Eighteen soft feed tubes run forward between the two rear columns of our dispenser, over the moving table. A plastic guide strip keeps them in order, and I need the member that holds this strip. One per machine, 120 a year.

The columns are clad in 2 mm steel, with faces 900 mm apart. Take the table's top and the centreline as datum. The strip is 6 mm thick, stands upright against the rear of your part, and has holes for M4 screws 60 mm above the table, at the centre and 120 mm to each side. The tubes cross above it, their undersides 76 mm over the table. Fittings on the table pass below, up to 18 mm high. Allow 50 N of pull from the tubes in any direction.

The part has to span 900 mm and stay between the fittings that pass below and the tubes that cross above. A 25 mm square tube centred on the screw line runs from 47.5 to 72.5 mm above the table. That leaves 3.5 mm under the tubes and almost 30 over the fittings.

With a 2 mm wall and rounded corners its second moment is 14,800 mm4, so 50 N at the middle bends it by about 0.2 mm. Nothing heavier is needed.

It is S235, sawn to 900 mm and welded between the column skins, then painted with them. Three M4 threads are cut straight into the rear wall. Two millimetres hold nearly three turns, enough for a plastic strip and a light pull, and save loose nuts inside a closed tube.

CAD program (build123d, mm):

```python
"""Tube bar, about its own middle: z = 0 is the screw line, 60 mm above the table's top; x points to the rear, y along the bar."""

from build123d import *

COLUMN_Y = 450
TUBE_BAR = 25
TUBE_BAR_WALL = 2
FAIRLEAD_SCREW_Y = (-120, 0, 120)
X = Vector(1, 0, 0)
Y = Vector(0, 1, 0)
CUT = Mode.SUBTRACT


def both(half):
    return (-half, half)


def bosses(d, length, points, way, mode=Mode.ADD):
    with Locations(*[Plane(p, z_dir=way) for p in points]):
        Cylinder(d / 2, length, align=(Align.CENTER, Align.CENTER, Align.MIN), mode=mode)


def holes(d, depth, points, way):
    bosses(d, depth, points, way, CUT)


def across(way, at):
    """The sketch plane across an axis: (y, z) across X, (x, z) across Y, (x, y) across Z."""
    return Plane.YZ.offset(at) if way == X else Plane.XZ.offset(-at) if way == Y else Plane.XY.offset(at)


def rounded(size, radius, way, span, at=(0, 0), mode=Mode.ADD):
    with BuildSketch(across(way, min(span))) as section:
        with Locations(at):
            RectangleRounded(*size, radius)
    extrude(section.sketch, abs(span[1] - span[0]), dir=way, mode=mode)


def box_tube(size, wall, way, span):
    rounded(size, 2 * wall, way, span)
    rounded((size[0] - 2 * wall, size[1] - 2 * wall), wall, way, span, mode=CUT)


with BuildPart() as bar:
    box_tube((TUBE_BAR, TUBE_BAR), TUBE_BAR_WALL, Y, both(COLUMN_Y))
    holes(4, TUBE_BAR_WALL, [(TUBE_BAR / 2, y, 0) for y in FAIRLEAD_SCREW_Y], -X)

result = bar.part
```
